This middle section of a racing servo's case, 27×12.1 mm in plan, meets the top case at z = 0 and the cover at z = -13.8, with 1.2 mm screws passing at x = ±12.15, y = ±4.7. On y = 0 it locates a 7×3 mm bearing (x = -7.45, underside z = -4.6) above a 7 mm wide sensor (top z = -5.8, pilot 4.5 mm), a 3.02 mm flanged bush (x = -0.7, under a 9.68 mm gear wheel with its underside at z = -1.05) and a 5.04 mm shouldered gear support (x = 5), both seated at z = -1.3, and a 10×12 mm motor (x = 5, front z = -2.9, with a locating hole 1.1 mm wide and 1 mm deep at x = 8.7); a board seats against it at z = -15.2 and a grommet with a 4.8×2.6 mm waist, squeezed to 2.3 mm in height, leaves at x = -13.5, z = -14.55. It must stop an output lug (30° wide, 4.7 mm radius, midway at -x) after 90° each way at 0.81 N m, and offer removable mounts with 2.5 mm holes along y at x = ±16.9, z = -4.9; 10,000 a year.

Gear centres and a hard stop share this piece, so it needs a stiff plastic and accurate seats. I mould it in PBT with 30 % glass, parted along the undersides of the mounts, with two slides for the sides and the mounting holes. The seats and the 0.7 mm lip that locates the top case are then cut in one set-up, because moulding alone won't hold the centres.

A deck 1.6 mm thick separates gears from motor. The bush's seat is blind, 1.1 mm deep; the gear support's goes through. Two posts 2.8 mm high stop the lug. It touches them between radii of 3.65 and 4.7 mm, so 0.81 N m is 194 N, or about 70 MPa, and I tie the posts to deck and side wall.

The motor's pocket is 10.15 mm at its top, which leaves a bonding gap. Four ribs end in fingers that seat the board. The mounts are four ears 2.1 mm thick, with a groove 0.5 mm deep at each root where they can be cut off.

The part in CadQuery (millimetres):

```python
"""Middle case. The brief's z = 0 is TOP_SEAM here, z = 18.1; the tower is the brief's gear support."""

import math
import cadquery as cq

LENGTH = 27
WIDTH = 12.1
CORNER = 0.8
DRAFT = 0.6  # degrees
LEAN = math.tan(math.radians(DRAFT))
LOW_SEAM, TOP_SEAM = 4.3, 18.1
EAR_TIP, EAR_Z, EAR_T, EAR_ROOT_R = 19.85, 8.4, 2.1, 0.5
EAR_NOSE_X, EAR_NOSE_Z, EAR_HEEL = 18.2, 15.1, 1.3
EAR_HOLE, EAR_PITCH, EAR_HOLE_Z = 2.5, 33.8, 13.2
GROOVE_X, GROOVE_W, GROOVE_DEPTH, GROOVE_Z = 14.1, 0.6, 0.5, 8.9  # an ear that isn't wanted is cut off here
WALL = 1
ROOM_R = WIDTH / 2 - WALL
LIP_R = 5.45
LIP_BORE_R = 4.85
LIP_H = 0.7
LIP_CHAMFER = 0.25
LOW_LIP_Y, LOW_LIP_H, LOW_LIP_L, LOW_LIP_W = 5.55, 0.6, 20, 5
SCREW_INSET = 1.35
SCREW_X, SCREW_Y = LENGTH / 2 - SCREW_INSET, WIDTH / 2 - SCREW_INSET
SCREW_HOLE = 1.35
POST_R = 1.45
RIB_T = 0.8
DECK_Z = 16.8
POCKET_Z, POCKET_WALL, POCKET_WEB = 7, 0.95, 9
POT_Z, POT_RIB_X, POT_RIB_Z, FINGER_Y = 12.3, 2, 9.9, 4.2
GEAR_ROOM = 0.15  # round the tips of the first wheel
PILOT_PLAY = 0.04
GLUE_PLAY = 0.15
RIB_PLAY = 0.1
GRIP = 0.01
EDGE, LEAD_IN = 0.1, 0.3
FINE, COARSE = 0.2, 0.3  # modules
SHIFT = 0.3
MOTOR_PINION_N, FIRST_WHEEL_N = 10, 47
THIRD_PINION_N, OUTPUT_N = 12, 33
OUTPUT_X = -(LENGTH - WIDTH) / 2
MIDDLE_X = OUTPUT_X + COARSE * (THIRD_PINION_N + OUTPUT_N) / 2
MOTOR_X = MIDDLE_X + FINE * (MOTOR_PINION_N + FIRST_WHEEL_N) / 2
DECK_SEAT_D, DECK_SEAT_H = 3, 1.1
TOWER_SEAT_D = 5
LOWER_BEARING, LOWER_BEARING_Z = (3, 7, 3), 13.5
RING, RELIEF = 0.4, 0.15  # a shoulder touches one ring, and stands back from the other
SWING, STOP_LUG_ANGLE = 90, 30
STOP_BORE_R, STOP_R, STOP_POST_X, STOP_POST_H = 3.65, 4.95, 4.4, 2.8  # the two posts that stop the lug; the lower bearing passes between them
MOTOR_D = 10
MOTOR_L = 12
MOTOR_Z = 3.2
PEG_X = 3.7
PEG_D = 0.9
PEG_H = 0.7
UNDER_DECK = MOTOR_Z + MOTOR_L
POT_SIDE = 7
POT_PILOT_D = 4.5
BOARD_T = 0.8
BOARD_Z = 2.1
BOARD_TOP = BOARD_Z + BOARD_T
LEAD_Z = 3.55
WAIST_W = 4.8
WAIST_H = 2.3


def level(z, x=0):
    return cq.Workplane("XY", origin=(x, 0, z))


def polar(r, degrees):
    return r * math.cos(math.radians(degrees)), r * math.sin(math.radians(degrees))


def cone(x, z, low_r, high_r, height):
    """An upright cone that stands at that x and z."""
    return cq.Solid.makeCone(low_r, high_r, height, pnt=cq.Vector(x, 0, z), dir=cq.Vector(0, 0, 1))


def tip_d(module, teeth, shift):
    return module * (teeth + 2 + 2 * shift)


def gear_room(z, radius, height):
    """The round-ended gear room."""
    return level(z).slot2D(2 * radius - 2 * OUTPUT_X, 2 * radius).extrude(height)


first_room = tip_d(FINE, FIRST_WHEEL_N, -SHIFT) / 2 + GEAR_ROOM
seat_r = (LOWER_BEARING[1] - GRIP) / 2

case = (
    level(EAR_Z)
    .rect(LENGTH - 2 * CORNER, WIDTH - 2 * CORNER)
    .offset2D(CORNER)
    .extrude(LOW_SEAM - EAR_Z, taper=DRAFT)
)

# Four ears for flat mounting, cut from one side profile
ears = (
    cq.Workplane("XZ")
    .polyline([
        (0, EAR_Z),
        (EAR_TIP - EAR_HEEL, EAR_Z),
        (EAR_TIP, EAR_Z + EAR_HEEL),
        (EAR_TIP - LEAN * (EAR_NOSE_Z - EAR_Z - EAR_HEEL), EAR_NOSE_Z),
        (EAR_NOSE_X, TOP_SEAM),
        (0, TOP_SEAM),
    ])
    .close()
    .moveTo(EAR_PITCH / 2, EAR_HOLE_Z)
    .circle(EAR_HOLE / 2)
    .extrude(WIDTH / 2, both=True)
    .mirror("YZ", union=True)
)
ear_gaps = (
    level(EAR_Z)
    .rarray(2 * LENGTH, 1, 2, 1)
    .rect(LENGTH - 2 * EAR_ROOT_R, WIDTH - 2 * EAR_T - 2 * EAR_ROOT_R)
    .offset2D(EAR_ROOT_R)
    .extrude(TOP_SEAM - EAR_Z, taper=-DRAFT)
)
grooves = (
    level(GROOVE_Z)
    .rarray(2 * GROOVE_X, WIDTH, 2, 2)
    .rect(GROOVE_W, 2 * GROOVE_DEPTH)
    .extrude(TOP_SEAM - GROOVE_Z)
)
case = case.union(ears).cut(ear_gaps).cut(grooves)

# Lips that locate the top case and the cover
top_lip = gear_room(TOP_SEAM, LIP_R, LIP_H).faces(">Z").edges().chamfer(LIP_CHAMFER)
low_lips = (
    level(LOW_SEAM)
    .rect(LOW_LIP_L, 2 * LOW_LIP_Y)
    .extrude(-LOW_LIP_H)
    .union(
        level(LOW_SEAM, LENGTH / 4)
        .rect(LENGTH / 2 - WIDTH + 2 * LOW_LIP_Y, LOW_LIP_W)
        .extrude(-LOW_LIP_H)
    )
    .cut(level(LOW_SEAM).rect(LENGTH - 2 * WALL, WIDTH - 2 * WALL).extrude(-LOW_LIP_H))
)
case = case.union(top_lip).union(low_lips)

# Gear deck, and on it two posts; the stop lug meets them low down, where deck and side wall both back them
case = case.cut(gear_room(DECK_Z, LIP_BORE_R, TOP_SEAM + LIP_H - DECK_Z))
post_face = 180 - SWING - STOP_LUG_ANGLE / 2
stop_posts = (
    level(DECK_Z, OUTPUT_X + STOP_POST_X / 2)
    .rect(STOP_POST_X, 2 * (STOP_R + LEAN * STOP_POST_H))
    .extrude(STOP_POST_H, taper=DRAFT)
    .intersect(
        level(DECK_Z, OUTPUT_X)
        .polyline([(0, 0), polar(4 * LIP_R, -post_face), polar(4 * LIP_R, post_face)])
        .close()
        .extrude(STOP_POST_H)
    )
)
case = case.union(stop_posts)
for x, radius in ((OUTPUT_X, STOP_BORE_R), (MIDDLE_X, first_room)):
    case = case.cut(cone(x, DECK_Z, radius, radius + LEAN * STOP_POST_H, STOP_POST_H))

# Room under the deck, less the motor's pocket, the lower bearing's housing and the sensor's ribs
room = (
    level(LOW_SEAM)
    .rect(LENGTH - 2 * WALL, WIDTH - 2 * WALL)
    .extrude(UNDER_DECK - LOW_SEAM, taper=DRAFT)
)
corner_posts = (
    level(LOW_SEAM)
    .rarray(LENGTH, WIDTH, 2, 2)
    .rect(2 * SCREW_INSET, 2 * SCREW_INSET)
    .offset2D(POST_R)
    .extrude(UNDER_DECK - LOW_SEAM, taper=-DRAFT)
)
pocket_r = MOTOR_D / 2 + POCKET_WALL
pocket = cone(MOTOR_X, POCKET_Z, pocket_r, pocket_r + LEAN * (UNDER_DECK - POCKET_Z), UNDER_DECK - POCKET_Z)
pocket_web = level(POCKET_Z, MOTOR_X).rect(POCKET_WEB, WIDTH).extrude(UNDER_DECK - POCKET_Z, taper=-DRAFT)
housing = level(POT_Z, OUTPUT_X).circle(LOWER_BEARING[1] / 2 + WALL).extrude(UNDER_DECK - POT_Z)
pot_seat = (
    level(POT_Z, OUTPUT_X + POT_RIB_X + RIB_T / 2 - WIDTH / 2)
    .rect(WIDTH, WIDTH)
    .extrude(UNDER_DECK - POT_Z)
)
pot_ribs = (
    level(POT_RIB_Z, OUTPUT_X)
    .rarray(2 * POT_RIB_X, POT_SIDE + RIB_PLAY + 2 * WALL, 2, 2)
    .rect(RIB_T, 2 * WALL)
    .extrude(UNDER_DECK - POT_RIB_Z)
)
for solid in (corner_posts, pocket, pocket_web, housing, pot_seat, pot_ribs):
    room = room.cut(solid)
case = case.cut(room)

lip_z = LOW_SEAM - LOW_LIP_H
pocket_h = UNDER_DECK - lip_z
motor_r = (MOTOR_D + GLUE_PLAY) / 2
case = case.cut(cone(MOTOR_X, lip_z, motor_r + LEAN * pocket_h, motor_r, pocket_h))
case = case.union(level(UNDER_DECK, MOTOR_X + PEG_X).circle(PEG_D / 2).extrude(-PEG_H))

# Four ribs on the walls end in fingers, on which the board seats
for x, rib_top in ((OUTPUT_X - POT_RIB_X, POT_RIB_Z), (MOTOR_X + (POCKET_WEB - RIB_T) / 2, POCKET_Z)):
    rib_h = rib_top - lip_z
    finger_t = RIB_T - 2 * LEAN * rib_h
    ribs = (
        level(rib_top, x)
        .rarray(1, FINGER_Y + ROOM_R + RELIEF, 1, 2)
        .rect(RIB_T, ROOM_R + RELIEF - FINGER_Y + 2 * LEAN * rib_h)
        .extrude(-rib_h, taper=DRAFT)
    )
    fingers = (
        level(lip_z, x)
        .rarray(1, FINGER_Y + ROOM_R - RELIEF, 1, 2)
        .rect(finger_t, ROOM_R - RELIEF - FINGER_Y)
        .extrude(BOARD_TOP - lip_z)
    )
    case = case.union(ribs).union(fingers)

# Seats for the lower bearing, the sensor's pilot, the bush and the tower, all cut from above in one set-up; screw holes
pilot_r = (POT_PILOT_D + PILOT_PLAY) / 2
bearing_seat = (
    cq.Workplane("XZ", origin=(OUTPUT_X, 0, 0))
    .polyline([
        (0, POT_Z),
        (pilot_r + LEAD_IN, POT_Z),
        (pilot_r, POT_Z + LEAD_IN),
        (pilot_r, LOWER_BEARING_Z - RELIEF),
        (seat_r - RING, LOWER_BEARING_Z - RELIEF),
        (seat_r - RING, LOWER_BEARING_Z),
        (seat_r, LOWER_BEARING_Z),
        (seat_r, DECK_Z - LEAD_IN),
        (seat_r + EDGE, DECK_Z),
        (0, DECK_Z),
    ])
    .close()
    .revolve(360, (0, 0, 0), (0, 1, 0))
)
case = case.cut(bearing_seat)
for x, seat_d, depth in ((MIDDLE_X, DECK_SEAT_D, DECK_SEAT_H), (MOTOR_X, TOWER_SEAT_D, DECK_Z - UNDER_DECK)):
    case = case.cut(level(DECK_Z, x).circle(seat_d / 2).extrude(-depth))
    case = case.cut(cone(x, DECK_Z - EDGE, seat_d / 2, seat_d / 2 + EDGE, EDGE))
screw_holes = (
    level(LOW_SEAM)
    .rarray(2 * SCREW_X, 2 * SCREW_Y, 2, 2)
    .circle(SCREW_HOLE / 2)
    .extrude(TOP_SEAM - LOW_SEAM)
)
case = case.cut(screw_holes)
case = case.cut(level(LEAD_Z, -LENGTH / 2).box(3 * WALL, WAIST_W, WAIST_H))

result = case
```
